- Carries one motor and rotor shaft of a flying toy car, and swings 90° between driving and flying.
- Datum: shaft axis at the gear side; z outward, y toward the hinge, x across.
- Motor 8.5 x 20 mm at y 9.5, front at z 1.2; needs air. Its cap catches at z 17.
- Two shaft bushes, 4 mm outside, 3 mm long, ending at z 0 and 27.5.
- Hinge: M2 bolt along x at y 22, z 9, through a lug 7 mm wide. The arm's end wall, 4.5 mm from the bolt, is the stop both ways.
- Latch 5.8 x 5 mm, sliding at y 22 from z 14.3 to 21.35, with a 2.9 mm spring behind.
- Wheel drum: face at z 31.5, 6.7 mm socket from z 23.5 to 27.5, tongue 6.45 mm wide at y 22.8, M2 cross screw at z 25.4.
- Gear cover: 1.7 mm screws at x ±7.5, y 8.5.
- Knock: 65 N along x at z 42.3.
- 200,000 a year.

Motor, shaft and wheel all lie along z, so the frame is drawn from its mould in that direction. Two side slides form what is left: the cheeks' outsides, the motor's windows and the cross holes. ABS is stiff enough and moulds accurately.

The knock bends the hinge with 65 x 33.3 = 2.2 N m. Two cheeks, 13 mm across, straddle the lug with about 0.13 mm on each side at the bolt, and a bridge joins them further out. Their flats stop 0.05 mm from the arm's wall. The round between the flats has a radius of 4.25 mm and swings past the wall with 0.25 mm to spare.

The motor's bore is drafted, so four thin ribs, 14 mm long, keep the can straight where the bore grows wide. Windows of 4.6 x 10.5 mm cool it, and their outer ends hold the cap. The shaft runs in a separate tower, with its bushes 24.5 mm apart between centres.

CAD program (build123d, mm):

```python
"""Pod frame."""

import math
from build123d import *

TYRE_D = 90
AXLE_HEIGHT = TYRE_D / 2
HINGE_Y, HINGE_HEIGHT = 45.5, 54
POD_Y = 36.5  # inboard face of the pod's gear plate
DRUM_Y = 68  # inboard face of the wheel's drum
THIN = 0.95  # inner walls and webs
DRAFT, FINE_DRAFT = 1, 0.6  # degrees
LEAD_IN = 0.3  # chamfer of a spigot or a seat
PILOT_D = 1.36
PILOT_DEPTH = 4.6
BOSS_D, TOWER_D = 3.6, 5.6
SPIGOT = 0.6  # a boss enters its tower so far
BOLT_D = 2
BOLT_HEAD = (4, 1.6, 0.24)
ARM_END = 41
WIRE_D = 0.8
MOTOR_PINION = (0.3, 9, 0.4, 1.72, 1.1)
MAIN_GEAR = (0.3, 54, -0.4, 8.3, 7.6)
DRIVE_PINION = (0.4, 10, 0.4, 2.5, 1.5)
RING_GEAR = (0.4, 75, 0.4, 15.78, 14.75)  # the spaces between its inner teeth, in conditioned nylon
MOTOR_UP = MAIN_GEAR[0] * (MAIN_GEAR[1] + MOTOR_PINION[1]) / 2 + 0.05
SHAFT_DROP = RING_GEAR[0] * (RING_GEAR[1] - DRIVE_PINION[1]) / 2
HINGE_UP, HINGE_OUT = HINGE_HEIGHT - AXLE_HEIGHT + SHAFT_DROP, HINGE_Y - POD_Y
PLATE_T = 1.2
GUARD_R = 10.4
GUARD_TOP_R = 4.2
GUARD_SCREWS = [(-7.5, 8.5), (7.5, 8.5)]
MOTOR_D = 8.5
SLEEVE_R, SLEEVE_L, MOTOR_GRIP = 5.5, 19.5, 14
WINDOW_W, WINDOW_FROM, WINDOW_TO = 4.6, 6.5, 17
TOWER_R, TOWER_L, TOWER_BORE, SOCKET_DEPTH = 3.6, 27.5, 3.4, 4
KEEL_RIB = 5.5
SPINE_TOP, SPINE_L = 29, DRUM_Y - POD_Y
CHEEK_R = HINGE_Y - ARM_END - 0.05  # the two flats that stop against the arm
NOSE_R = CHEEK_R - 0.2  # the round between them swings clear
CHEEK_W, CHEEK_FROM, CHEEK_EDGE_R = 13, 15.4, 0.8
FORK_FLOOR, HINGE_FORK_W, TONGUE_FORK_W, BRIDGE_TO = 15, 7.45, 6.6, 22.3  # the bridge joins the cheeks between the two forks
GROOVE_Y, GROOVE_FROM, GROOVE_X = 14.2, 13.5, 4.3  # the motor's leads are pressed in from the side
HINGE_GRIP = 9.4
NUT_AF = 4
LOCK_UP = 22.8
LOCK_OUT = 25.4
LOCK_SEAT = 4.9
BUSH_D = 4
BUSH_L = 3
LATCH_FROM = 5.3
LATCH_TO = 10.2
LATCH_TRAVEL = 2.15
LATCH_T = 5
LATCH_W = 5.8
LATCH_STEM_W = 2.6
LATCH_PLAY = 0.15
LATCH_ROOF, LATCH_SILL = 4, -5  # top and underside of the bridge that it slides in
SPRING_D = 2.9
SPRING_WIRE = 0.3
SPRING_BORE_L = 3.6
SPRING_FROM = HINGE_OUT + LATCH_TO - SPRING_BORE_L
SPRING_FITTED = SPRING_BORE_L + LATCH_TRAVEL
UP = (Align.CENTER, Align.CENTER, Align.MIN)


def slope(angle):
    return math.tan(math.radians(angle))


def peg(d, height, draft=DRAFT, mode=Mode.ADD):
    """A round boss or hole from z = 0, upward or downward, that narrows as it goes (widens, with a negative draft)."""
    rotation = (0 if height > 0 else 180, 0, 0)
    if not draft:
        return Cylinder(d / 2, abs(height), rotation=rotation, align=UP, mode=mode)
    return Cone(d / 2, d / 2 - abs(height) * slope(draft), abs(height), rotation=rotation, align=UP, mode=mode)


def block(length, width, height, radius=0, draft=DRAFT, mode=Mode.ADD):
    """A rectangular pad or pocket from z = 0, upward or downward, that narrows as it goes."""
    less = abs(height) * slope(draft)
    with BuildPart(mode=Mode.PRIVATE) as pad:
        for z, off in ((0, 0), (height, less)):
            with BuildSketch(Plane.XY.offset(z)):
                if radius:
                    RectangleRounded(length - 2 * off, width - 2 * off, radius - off)
                else:
                    Rectangle(length - 2 * off, width - 2 * off)
        loft(ruled=True)
    return add(pad.part, mode=mode)


def spigot(d, height, draft=0):
    """A round pilot from z = 0, upward or downward, with a lead-in at its tip."""
    tip, lead = d / 2 - abs(height) * slope(draft), math.copysign(LEAD_IN, height)
    return add(Solid.revolve(outline([(0, 0), (d / 2, 0), (tip, height - lead), (tip - LEAD_IN, height), (0, height)], Plane.XZ), 360, Axis.Z))


def mouth(d, way, depth=LEAD_IN, mode=Mode.SUBTRACT):
    """The lead-in of a hole that runs from z = 0 upward (way 1) or downward (way -1)."""
    return peg(d + depth, way * depth, 30, mode)


def outline(points, plane=Plane.XY):
    """A flat face with straight edges through the points."""
    return plane * Face(Wire.make_polygon([(*p, 0) for p in points]))


def mirrored(points):
    """The points, and back through their mirror images across the first axis."""
    return [*points, *[(a, -b) for a, b in points[::-1]]]


def hull_of(circles):
    """The flat face that a band round the circles (x, y, radius) encloses; they are listed anticlockwise."""
    spans = []
    for (x0, y0, r0), (x1, y1, r1) in zip(circles, circles[1:] + circles[:1]):
        normal = math.atan2(y1 - y0, x1 - x0) - math.acos((r0 - r1) / math.hypot(x1 - x0, y1 - y0))
        spans.append(math.degrees(normal))
    arcs = [Edge.make_circle(r, Plane((x, y, 0)), spans[k - 1], spans[k - 1] + (spans[k] - spans[k - 1]) % 360) for k, (x, y, r) in enumerate(circles)]
    return Face(Wire([edge for a, b in zip(arcs, arcs[1:] + arcs[:1]) for edge in (a, Edge.make_line(a @ 1, b @ 0))]))


def guard_outline(less=0):
    """The pear shape round the main gear, the pinion and the two screws."""
    left, right = [(x, y, TOWER_D / 2 - less) for x, y in GUARD_SCREWS]
    return hull_of([(0, 0, GUARD_R - less), right, (0, MOTOR_UP, GUARD_TOP_R - less), left])


def hinge_fork():
    """The room between the pod's cheeks for the hinge lug, with a flared mouth, and the cored way under the bridge."""
    with BuildPart() as fork:
        with Locations((0, FORK_FLOOR + SPINE_TOP / 2)):
            block(HINGE_FORK_W, SPINE_TOP, HINGE_OUT + LATCH_FROM, 0, FINE_DRAFT)
        flare = [(0, HINGE_FORK_W / 2 + 0.5), (HINGE_OUT - CHEEK_R, HINGE_FORK_W / 2 + 0.4), (HINGE_OUT - CHEEK_R + 1, HINGE_FORK_W / 2 - 0.2)]
        extrude(outline(mirrored(flare), Plane.ZX.offset(HINGE_UP - 1)), SPINE_TOP, dir=(0, 1, 0))
        with Locations((0, (FORK_FLOOR + HINGE_UP + LATCH_SILL) / 2)):
            block(LATCH_W, HINGE_UP + LATCH_SILL - FORK_FLOOR + 0.3, BRIDGE_TO, 0, FINE_DRAFT)
    return fork.part


def latch_way():
    """The latch's pocket in the bridge, and the slot for its stem."""
    depth = LATCH_TO + LATCH_TRAVEL - LATCH_FROM
    with BuildPart() as way_in:
        with Locations((0, HINGE_UP, HINGE_OUT + LATCH_FROM)):
            block(LATCH_W + 3 * LATCH_PLAY, LATCH_T + 2 * LATCH_PLAY, depth, 0, FINE_DRAFT)
            block(LATCH_W + 3 * LATCH_PLAY + 2 * LEAD_IN, LATCH_T + 2 * LATCH_PLAY + 2 * LEAD_IN, 2 * LEAD_IN, 0, 30)
            with Locations((0, LATCH_ROOF)):
                block(LATCH_STEM_W + 3 * LATCH_PLAY, LATCH_ROOF, depth, 0, FINE_DRAFT)
    return way_in.part


def tongue_fork():
    """The room between the pod's cheeks for the drum's tongue and the latch's thumb piece."""
    with BuildPart() as fork:
        with Locations((0, FORK_FLOOR + SPINE_TOP / 2, SPINE_L)):
            block(TONGUE_FORK_W, SPINE_TOP, BRIDGE_TO - SPINE_L, 0, FINE_DRAFT)
            block(TONGUE_FORK_W + 2 * LEAD_IN + 0.4, SPINE_TOP, -1, 0, 30)
        with Locations((0, HINGE_UP + LATCH_ROOF - 0.2 + SPINE_TOP / 2, SPINE_L)):
            block(TONGUE_FORK_W, SPINE_TOP, HINGE_OUT + LATCH_FROM - SPINE_L, 0, FINE_DRAFT)
    return fork.part


nose, ramp = NOSE_R / math.sqrt(2), 1.2
with BuildPart() as spine:  # motor sleeve and the two cheeks of the hinge
    with BuildSketch(Plane((0, MOTOR_UP, 0))):
        Circle(SLEEVE_R)
        Rectangle(2 * SLEEVE_R, CHEEK_FROM - MOTOR_UP + 1, align=(Align.CENTER, Align.MIN))
    extrude(amount=SLEEVE_L, taper=FINE_DRAFT)
    plan = [(0, CHEEK_W / 2), (HINGE_OUT + 6.5, CHEEK_W / 2), *[(z, SLEEVE_R - z * slope(FINE_DRAFT)) for z in (SLEEVE_L + 1, SPINE_L)]]
    extrude(outline(mirrored(plan), Plane.ZX.offset(CHEEK_FROM)), SPINE_TOP, dir=(0, 1, 0))
    with BuildSketch(Plane.YZ):
        with BuildLine():
            Polyline((HINGE_UP, HINGE_OUT - NOSE_R), (HINGE_UP - ramp, HINGE_OUT - CHEEK_R), (FORK_FLOOR, HINGE_OUT - CHEEK_R),
                     (FORK_FLOOR - 0.1, 0), (0, 0), (0, SLEEVE_L), (FORK_FLOOR + 1, SLEEVE_L),
                     (HINGE_UP - 3.5, BRIDGE_TO), (HINGE_UP - 3, SPINE_L), (SPINE_TOP, SPINE_L), (SPINE_TOP - 0.5, SLEEVE_L + 1),
                     (HINGE_UP + CHEEK_R + 0.1, HINGE_OUT + 6.5), (HINGE_UP + CHEEK_R, HINGE_OUT + ramp), (HINGE_UP + NOSE_R, HINGE_OUT))
            ThreePointArc((HINGE_UP + NOSE_R, HINGE_OUT), (HINGE_UP + nose, HINGE_OUT - nose), (HINGE_UP, HINGE_OUT - NOSE_R))
        make_face()
    extrude(amount=GUARD_R, both=True, mode=Mode.INTERSECT)
    ridge = [edge for edge in spine.edges().filter_by(Axis.X, reverse=True) if edge.center().Y > HINGE_UP + CHEEK_R]
    fillet(ridge, CHEEK_EDGE_R)
    add([hinge_fork(), tongue_fork(), latch_way()], mode=Mode.SUBTRACT)
with BuildPart() as frame:
    extrude(guard_outline(), PLATE_T)
    add(spine.part)
    peg(2 * TOWER_R, TOWER_L, FINE_DRAFT)
    with Locations((0, MOTOR_UP / 2)):
        block(3.4, 4, SLEEVE_L - 1, 0, FINE_DRAFT)  # web from the tower to the sleeve
    with Locations((0, -KEEL_RIB / 2)):
        block(1.6, KEEL_RIB, TOWER_L - SOCKET_DEPTH, 0, FINE_DRAFT)  # the drum's socket stops on it
    with BuildSketch():
        Rectangle(2 * GUARD_R - 2, 1.4)
    with BuildSketch(Plane.XY.offset(SLEEVE_L - 4)):
        Rectangle(2 * TOWER_R + 1, 1)
    loft(ruled=True)  # gussets
    with Locations(*[(x * 0.85, y) for x, y in GUARD_SCREWS]):
        block(BOSS_D + 2.2, BOSS_D, PILOT_DEPTH + 0.3, 1.6)  # bosses for the gear cover
    with Locations(*GUARD_SCREWS):
        peg(BOSS_D, -SPIGOT)
    with Locations(*[(x, y, -SPIGOT) for x, y in GUARD_SCREWS]):
        peg(PILOT_D, PILOT_DEPTH, 0, Mode.SUBTRACT)
    with Locations((0, MOTOR_UP, PLATE_T)):
        peg(MOTOR_D - 0.09, SLEEVE_L - PLATE_T, -FINE_DRAFT, Mode.SUBTRACT)  # push fit on the 8.5 can
        with PolarLocations(MOTOR_D / 2 + 0.28, 4, 45):
            peg(0.6, MOTOR_GRIP, 0)  # crush ribs that keep it straight
        peg(4, -PLATE_T, 0, Mode.SUBTRACT)
    for z, way in ((0, 1), (TOWER_L, -1)):
        with Locations((0, 0, z)):
            peg(BUSH_D - 0.06, way * BUSH_L, 0, Mode.SUBTRACT)
            peg(TOWER_BORE, way * TOWER_L / 2, FINE_DRAFT, Mode.SUBTRACT)
            mouth(BUSH_D, way)
    with Locations((0, HINGE_UP, SPRING_FROM + SPRING_FITTED)):
        spigot(SPRING_D - 2 * SPRING_WIRE + 0.04, -1.2)  # grips the spring's end
    with BuildSketch(Plane.YZ):
        with Locations((MOTOR_UP, (WINDOW_FROM + WINDOW_TO) / 2)):
            RectangleRounded(WINDOW_W, WINDOW_TO - WINDOW_FROM, 0.8)  # the motor shows and cools through these
        with Locations((HINGE_UP, HINGE_OUT), (LOCK_UP, LOCK_OUT)):
            Circle(BOLT_D / 2 + 0.05)
    extrude(amount=SLEEVE_R, both=True, mode=Mode.SUBTRACT)
    for side in (-1, 1):
        with BuildSketch(Plane.YZ.offset(side * HINGE_GRIP / 2)):
            with Locations((HINGE_UP, HINGE_OUT)):
                RegularPolygon(NUT_AF / 2 - 0.025, 6, major_radius=False)  # grips the nut near its corners
                Circle(BOLT_HEAD[0] / 2 + 0.08)  # or clears the bolt's head
        extrude(amount=side * CHEEK_W, mode=Mode.SUBTRACT)
        with Locations(Location((side * CHEEK_W / 2, HINGE_UP, HINGE_OUT), (0, side * 90, 0))):
            mouth(NUT_AF + 0.5, -1, 2 * LEAD_IN)
        with Locations(Location((side * LOCK_SEAT, LOCK_UP, LOCK_OUT), (0, side * 90, 0))):
            peg(BOLT_HEAD[0] + 0.2, THIN, 0, Mode.SUBTRACT)
        with Locations((side * (GROOVE_X + 1), GROOVE_Y, GROOVE_FROM)):
            Box(2, 2 * WIRE_D, SLEEVE_L - GROOVE_FROM, align=UP, mode=Mode.SUBTRACT)

result = frame.part
```
